Job: a springy catch that holds a network jack in a panel hole and lets go under a finger. Measure y rearward from the jack's front face and z up from its mid-height, in mm.

- The hole's upper edge lies at z 10.9, in sheet of 1.5 to 2.0, somewhere between y 8.6 and 10.7. The jack is rocked in from behind.
- The catch must stay lightly loaded there, without rattle.
- It is held by the jack's metal roof, z 7.15 to 8.0, which ends at y 17.25, and by a plastic block below with its top at z 6.2. These heights hold at y 9; both surfaces rise 0.6° towards the rear. The block's lip stands at y 18.45.
- The channel is 9.9 wide. Ahead of the roof's end, nothing may go below z 8 outside the foot space.
- Share of a 75 N pull on the plug, which runs along the plug's middle, 8 mm above the jack's lower panel stop; the catch is 20 mm above that stop: 75 × 8 / 20 = 30 N, rearward on the catch.
- Indoors, −20 to +70 °C, V-0 plastic, 500,000 a year.

A part that bends at every fitting wants a tough, unfilled plastic: PA6 V0, moulded 9.8 mm wide.

The side view is a hairpin. A foot about 1 mm thick slides under the roof, a post rises behind the roof's end, and the arm runs forward over it. The foot is 0.04 mm tight between roof and block, and the lip backs the post 0.05 mm behind it, so no fastener is needed.

The arm's seat is at z 11.3 when free. The hole's edge at 10.9 keeps it bent by 0.4 mm, which takes up the play in height. Ridges 0.7 mm high stand at y 8.6 and 10.7 and leave 2.1 mm for the sheet. Ahead of them the tip slopes, so the hole's edge pushes the arm down as the jack is rocked in.

Two pockets underneath leave three ribs, 0.8 mm wide, which stiffen the middle of the arm and keep the walls even. The finger force is still to be tested.

The part in CadQuery (millimetres):

```python
"""Mounting latch."""

from math import radians, tan
import cadquery as cq

nose_h = 16
height = 18.4
nose = nose_h / 2
top = height / 2
draft = 0.6
gap = 0.1
slope = tan(radians(draft))
stop_back = 9
panel_front = 8.6
panel_back = 10.7
panel_hole = 19.3
latch_w, latch_notch, latch_rib, latch_ridge, latch_tip, latch_back = 9.8, 4.2, 0.8, 0.7, 6, 18.4
latch_seat, latch_root, latch_knee = panel_hole - nose, 9.9, 12.5
latch_under = latch_seat - 1.35
latch_t = 1
latch_post = 17.3
latch_toe = 12.8
cheek_z = 6.2
room_z = 7.15

peak = latch_seat + latch_ridge
instep = [(y, room_z + (y - stop_back) * slope) for y in (latch_post, latch_toe)]
sole = [(y, cheek_z - 0.04 + (y - stop_back) * slope) for y in (latch_toe, latch_back)]  # the foot is tight between roof and block
rib_start, root = (panel_front + 0.8, latch_under), (latch_post, latch_root - latch_t + gap)

latch = (
    cq.Workplane("YZ", origin=(-latch_w / 2, 0, 0))
    .polyline([
        (latch_tip, latch_under), rib_start, (latch_knee + 1, top), root, *instep, *sole,
        (latch_back, latch_root), (latch_knee, latch_seat),
        (panel_back + 0.2, peak), (panel_back, peak), (panel_back, latch_seat), (panel_front, latch_seat),
        (panel_front, peak), (panel_front - 0.3, peak), (latch_tip, latch_under + 0.25),
    ])
    .close()
    .extrude(latch_w)
)
latch = latch.edges("|X").edges(cq.selectors.NearestToPointSelector((0, *root))).fillet(0.4)
latch = latch.edges("|X").edges(cq.selectors.NearestToPointSelector((0, latch_back, latch_root))).fillet(0.9)

# the ridges stand at the sides only
x = latch_notch / 2
notch = (
    cq.Workplane("XZ", origin=(0, latch_back, 0))
    .polyline([(-x, latch_seat), (x, latch_seat), (x + 0.4, peak + 0.2), (-x - 0.4, peak + 0.2)])
    .close()
    .extrude(latch_back)
)

# two pockets leave three ribs underneath
pocket = (
    cq.Workplane("YZ", origin=(latch_rib / 2, 0, 0))
    .polyline([
        rib_start, (latch_knee, latch_under - gap), (latch_post - 0.8, top - gap),
        (latch_post - 0.8, nose), (rib_start[0], nose),
    ])
    .close()
    .extrude(latch_w / 2 - 1.5 * latch_rib)
)

result = latch.cut(notch).cut(pocket).cut(pocket.mirror("YZ"))
```
